- Smooth underside of a robot vacuum. It closes the screw wells and helps the nose over 5 mm door strips.
- Datum: floor under the centre, front −y, mm.
- Lies under the chassis at z 14, flat to radius 143. 2.9 screws at (±46,−113), (±122,−36), (±103,72), heads 2.4 high. Room for a gate stub at (0,−22), 0.7 deep. Screw wells in the chassis: 7.4 across at (±88,−68), (±140,12), (±98,82); 3.4 across at (−24,−25), (45,−19).
- Leave open: roller head, x −88 to 77, y −2 to 57; finger wells, x ±52 to ±70, y −19 rearward; wheels and arms, x ±91 to ±130, y −51 to 47; water tank, x ±84, behind y 56; battery door, x ±46, y −98 to −32, with ears to x ±56 at y −83.
- Side brushes turn at (±93,−97.5): arms to radius 26, bristles below the plate to radius 67.
- Caster well: radius 18.5 at (0,−118).
- Drop sensors look down at radius 135, ±17° and ±66° from ahead; shade them from the side.
- Load: about 20 N on a sill. V-0 required.
- 100,000 a year.

Most of the outline belongs to the neighbours. What I choose is the thickness and how the front meets a sill.

The plate is 3.5 mm, leaving 10.5 mm of ground clearance. That depth sinks the 2.4 mm screw heads flush, with 1.1 mm left under each head. This is the thin spot, so the screws want a torque limit. It also shades the drop sensors, but only in part: their notches run out to the edge, so light from outside still reaches them. The sensors are pulsed, and have to tell their own light from it.

A caster alone could drop against a sill and stop the machine. A skid just over 3 mm wide on each side of it reaches down to 4.5 mm above the floor. Each skid starts with a ramp of 27 degrees, so a 5 mm strip meets a slope and the nose slides up 0.5 mm. The caster roller has to climb the other 4.5 mm, which is to be tested. The plate's own front edge is bevelled too.

A flat plate would leave four screw wells partly open. The brush openings, radius 28.5, uncover up to 2.3 mm of the wells at (±88,−68), and those at (±140,12) reach 1.2 mm past the plate's edge. So each of the four gets a plug on the plate's upper side, 6.4 across and 1.5 high. In a well of 7.4 mm that leaves a slit of 0.5 mm all round, which the tolerance of so wide a moulding needs.

A shallow recess clears the gate stub, so the cover lies flat. PC-ABS V0, moulded, meets the fire class and forms all openings in one draw.

The model, in CadQuery:

```python
"""Bottom cover. The smooth skid under the chassis; it closes the screw wells and shades the drop sensors."""

import math
import cadquery as cq

SKIN = 3.5
DRAFT, SLIGHT = 1, 0.6  # degrees on walls, and on ribs and seats
GATE_ROOM, GATE_ROOM_W = 0.7, 8  # depth and width of the room for the vestige of a gate
CLEAR = 3.2
SIDES = 1, -1
BELLY = 14
CHASSIS_R = 146.5
CHASSIS_BEVEL = 3.5
BRUSH_X = 93
BRUSH_Y = -97.5
ARM_REACH = 26
PINION = 12
COARSE = 0.6
COARSE_TEETH = 34
COARSE_STEP = COARSE * (PINION + COARSE_TEETH) / 2
AXLE_Y = 12
ARM_L = 4 * COARSE_STEP
PIVOT_Y = AXLE_Y - ARM_L
ARM_X = 91
HOOD_X = 88
HOOD_MID = 115.8
HOOD_OUT = 133.2
HOOD_WALL = 3
ROLLER_Y = 26
HEAD_X = 73
MOUTH_Y = 57
HEAD_FRONT = -2.4
LATCH_X = 61
FINGER_W = 18
FINGER_Y = -19
TANK_X = 83.6
CASTER_Y = -118
WELL_R = 18.5
PACK_X = 44.5
PACK_Y0 = -96.5
PACK_Y1 = -44
CHASSIS_GATE = 0, PACK_Y1 / 2
POCKET_Y = -34
DOOR_SCREWS = [(s * 51.5, -83) for s in SIDES]
CLIFFS = (135, -17), (135, 17), (135.8, -66), (135.8, 66)  # radius, and angle from straight ahead
LENS_X = 5
LENS_L = 8.2
LENS_W = 9.2
COVER_Z, COVER_FRONT, COVER_SCREWS = BELLY - SKIN, -132, [(s * x, y) for s in SIDES for x, y in ((46, -113), (122, -36), (103, 72))]
COVER_SEAT, SKID_Z = COVER_Z + 2.4, 4.5  # screw heads lie flush
SKID = (-141, BELLY), (-141, BELLY - 0.7), (-124, SKID_Z), (CASTER_Y, SKID_Z), (-104, COVER_Z), (-104, BELLY)
WELL_PLUGS, WELL_PLUG_D, WELL_PLUG_H = [(s * x, y) for s in SIDES for x, y in ((88, -68), (140, 12))], 6.4, 1.5  # for the screw wells that the plate alone leaves partly open


def lean(height, angle=DRAFT):
    return abs(height) * math.tan(math.radians(angle))


FLARE = lean(BELLY - SKID_Z)  # growth of an opening from the belly down to the skid


def post(x, y, z0, z1, d, angle=DRAFT):
    """Round, d across at z0, narrowing toward z1."""
    base, up = cq.Vector(x, y, z0), cq.Vector(0, 0, z1 - z0)
    if not angle:
        return cq.Solid.makeCylinder(d / 2, abs(z1 - z0), base, up)
    return cq.Solid.makeCone(d / 2, d / 2 - lean(z1 - z0, angle), abs(z1 - z0), base, up)


def opening(x0, x1, y0, y1, r=0):
    """A rectangular opening, sized at the belly and widening downward."""
    plan = cq.Sketch().rect(abs(x1 - x0) + 2 * FLARE, abs(y1 - y0) + 2 * FLARE)
    if r:
        plan = plan.vertices().fillet(r + FLARE)
    return (
        cq.Workplane("XY", origin=((x0 + x1) / 2, (y0 + y1) / 2, SKID_Z))
        .placeSketch(plan)
        .extrude(BELLY - SKID_Z, taper=DRAFT)
    )


# What goes through both the chassis and the bottom cover.
openings = [
    # roller head, its gearbox and its bush
    opening(-HEAD_X - 0.5, HEAD_X + 0.5, HEAD_FRONT, MOUTH_Y),
    opening(-HOOD_X + 0.1, 0, HEAD_FRONT, 41),
    opening(0, HEAD_X + 4, ROLLER_Y - 7, ROLLER_Y + 7),
    opening(-TANK_X - 0.4, TANK_X + 0.4, MOUTH_Y - 1, 170),
]
for s in SIDES:
    openings += [
        # arm and wheel
        opening(s * (ARM_X - 0.5), s * (HOOD_MID - 2.3), PIVOT_Y - 8, 32),
        opening(s * (HOOD_MID - 5.6), s * (HOOD_OUT - HOOD_WALL), -26.3, 47.3),
        # finger room
        opening(s * LATCH_X - FINGER_W / 2, s * LATCH_X + FINGER_W / 2, FINGER_Y, HEAD_FRONT + 4, 3),
    ]

# battery door, with its screw ears
openings += [
    opening(-PACK_X - 1.8 - 0.6, PACK_X + 1.8 + 0.6, PACK_Y0 - 1.8 - 0.6, POCKET_Y + 1.8 + 0.6, 3 + 0.6),
    cq.Workplane("XY", origin=(0, DOOR_SCREWS[0][1], SKID_Z))
    .slot2D(2 * DOOR_SCREWS[0][0] + 9 + 2 * 0.6 + 2 * FLARE, 9 + 2 * 0.6 + 2 * FLARE)
    .extrude(BELLY - SKID_Z, taper=DRAFT),
]

# caster well, gearbox, side brushes and drop sensors
openings += [opening(-WELL_R, WELL_R, PACK_Y0, -170), opening(-HOOD_MID, -HEAD_X, HEAD_FRONT, 32)]
openings += [post(s * BRUSH_X, BRUSH_Y, BELLY, SKID_Z, 2 * (ARM_REACH + 2.5), -DRAFT) for s in SIDES]
openings += [
    opening(-LENS_X - LENS_L / 2 - 1, LENS_X + LENS_L / 2 + 1, LENS_W / 2 + 1 - reach, -30 - reach, 2)
    .rotate((0, 0, 0), (0, 0, 1), angle)
    for reach, angle in CLIFFS
]

r = CHASSIS_R - CHASSIS_BEVEL
cover = (
    cq.Workplane("XZ")
    .polyline([(0, COVER_Z), (r - 2, COVER_Z), (r - 0.05, BELLY - 1.5), (r, BELLY), (0, BELLY)])
    .close()
    .revolve(360, (0, 0, 0), (0, 1, 0))
)

# ramp for thresholds
ramp = (
    cq.Workplane("YZ")
    .polyline([(COVER_FRONT + 6, COVER_Z), (COVER_FRONT, BELLY - 1), (COVER_FRONT - 0.05, BELLY), (-170, BELLY), (-170, COVER_Z)])
    .close()
    .extrude(90, both=True)
)
cover = cover.cut(ramp)

# skid around the caster, its sides narrowing downward
half = WELL_R + SKIN
foot = half - lean(BELLY, SLIGHT)
sides = (
    cq.Workplane("XZ")
    .polyline([(-half, BELLY), (half, BELLY), (foot, 0), (-foot, 0)])
    .close()
    .extrude(150)
)
skid = cq.Workplane("YZ").polyline(SKID).close().extrude(30, both=True).intersect(sides)
cover = cover.union(skid)

for tool in openings:
    cover = cover.cut(tool)

for x, y in COVER_SCREWS:
    cover = cover.cut(post(x, y, COVER_Z, BELLY, CLEAR, 0)).cut(post(x, y, COVER_Z, COVER_SEAT, 5.9))

cover = cover.cut(post(*CHASSIS_GATE, BELLY, BELLY - GATE_ROOM, GATE_ROOM_W, 45))

for x, y in WELL_PLUGS:
    cover = cover.union(cq.Workplane(obj=post(x, y, BELLY, BELLY + WELL_PLUG_H, WELL_PLUG_D)))

result = cover
```
